A robot arm's motor and supply cables enter through one removable panel on its cast foot. Dimensions are from the panel's centre.

- It closes an opening 210 wide and 76 high. The casting has M6 threads at x = 0 and ±118, y = ±48.
- The casting's face is at least 264 wide, and its foot begins 60 below centre.
- Two sockets sit at x = ±62. Each has a flange of 84 x 64, a body of 64 x 30 that passes through, and M4 x 10 screws at ±36, ±27 through 5 mm of flange.
- Behind it hangs a 0.45 kg module with two M4 threads at (0, ±24).
- Plugs are pulled by hand. Indoor use with dust.
- 15 a year.

Flat sheet is enough here, and the sockets set its thickness. Their screws reach 5 mm past the flange, so 4 mm of S235 gives a full diameter of M4 thread with no loose nuts behind the panel.

The outline is 260 x 116 mm. It overlaps the opening by 25 mm at the sides and 20 above and below, and stays 2 mm clear of the foot. The six M6 holes then have 6.7 mm of metal to the edge.

Each socket gets a window of 68 x 34, which is 2 mm of play round its body. Two plain 4.5 mm holes between the sockets carry the module.

Laser cutting makes the outline and windows in one go, without a tool. The eight M4 threads follow in a jig. Tumbling takes off the burrs before painting.

The model, in CadQuery:

```python
"""Connector panel."""

import cadquery as cq

CLEAR = {3: 3.4, 4: 4.5, 5: 5.5, 6: 6.6, 8: 9, 10: 11, 12: 13.5, 16: 17.5, 20: 22, 24: 25}


def grid(us, vs):
    return tuple((u, v) for u in us for v in vs)


PANEL_T = 4
PANEL_SCREWS = grid((-118, 0, 118), (-48, 48))
PLUGS = ((-62, 0), (62, 0))
PLUG_SCREWS = tuple((u + du, dv) for u, _ in PLUGS for du, dv in grid((-36, 36), (-27, 27)))
CARD_SCREWS = grid((0,), (-24, 24))


def make_connector_panel():
    windows = (
        cq.Workplane("XY")
        .pushPoints(PLUGS)
        .rect(68, 34)
        .extrude(PANEL_T)
        .edges("|Z")
        .fillet(4)
    )
    return (
        cq.Workplane("XY")
        .rect(260, 116)
        .extrude(PANEL_T)
        .edges("|Z")
        .fillet(8)
        .cut(windows)
        .faces(">Z")
        .workplane(origin=(0, 0, PANEL_T))
        .pushPoints(PANEL_SCREWS)
        .hole(CLEAR[6])
        .pushPoints(CARD_SCREWS)
        .hole(CLEAR[4])
        .pushPoints(PLUG_SCREWS)
        .hole(4)
    )


result = make_connector_panel()
```
